At each end of a mower's front bumper, a last segment leads the curve back above the track's front corner, so that trunks and posts glance off. It joins a segment of square tube, 35 mm across with a 2.5 mm wall, which points 45° back from the straight cross bar. The new segment turns a further 22.5° in the same level plane. Measured from the centre of that joint, the track's outer edge is 53 mm further out, and the bumper may not pass it. The free end may be pushed with 2 kN from any level direction. Mud and rain reach it inside and out. The yearly need is 600.

To make a smooth joint, the segment continues the neighbour's section: 35 × 35 × 2.5 tube in S355. Half of the 22.5° turn is cut on each side of the joint, so this end has a mitre of 11.25° and the two cut faces match.

At 58 mm long, the segment runs 54 mm back and 22 mm outward. Its outer corner stays 15 mm inside the track's edge.

A sideways push of 2 kN on the end gives 2,000 × 58 = 116 N·m at the joint. Divided by 3,100 mm³, the round-cornered tube's section modulus, that is 37 MPa, far below the steel's 355. The free end is sawn square and left open, so water can run out. One mitre and one square cut are the whole job.

The model, in FreeCAD:

```python
"""Bumper tip."""

import FreeCAD as App
import Part
from FreeCAD import Vector
from math import radians, tan

BUMPER = 35
BUMPER_WALL = 2.5
BUMPER_R = 4
BUMPER_TURN = 22.5
TIP_L = 58


def rounded_bar(w, h, r, x0, x1):
    """Bar along X from x0 to x1, centred on the axis, with its long edges rounded."""
    bar = Part.makeBox(x1 - x0, w, h, Vector(x0, -w / 2, -h / 2))
    return bar.makeFillet(r, [e for e in bar.Edges if e.BoundBox.XLength > 1])


def sawn_tube(w, h, wall, r, length, start=0, end=0):
    """Square tube along X from 0 to length; a positive mitre angle lengthens its +Y side at the end and shortens it at the start, a negative one the reverse."""
    outer = rounded_bar(w, h, r, -w, length + w)
    inner = rounded_bar(w - 2 * wall, h - 2 * wall, max(r - wall, 0.5), -2 * w, length + 2 * w)
    tube = outer.cut(inner)

    # Plan of the sawn length, wider and taller than the tube
    dx_start = w * tan(radians(start))
    dx_end = w * tan(radians(end))
    plan = Part.makePolygon([
        Vector(-dx_start, -w, -h),
        Vector(length - dx_end, -w, -h),
        Vector(length + dx_end, w, -h),
        Vector(dx_start, w, -h),
        Vector(-dx_start, -w, -h),
    ])
    return tube.common(Part.Face(plan).extrude(Vector(0, 0, 2 * h)))


def bumper_tube(length, start=0, end=0):
    return sawn_tube(BUMPER, BUMPER, BUMPER_WALL, BUMPER_R, length, start, end)


def make_bumper_tip():
    return bumper_tube(TIP_L, -BUMPER_TURN / 2)


result = make_bumper_tip()
Part.show(result)
```
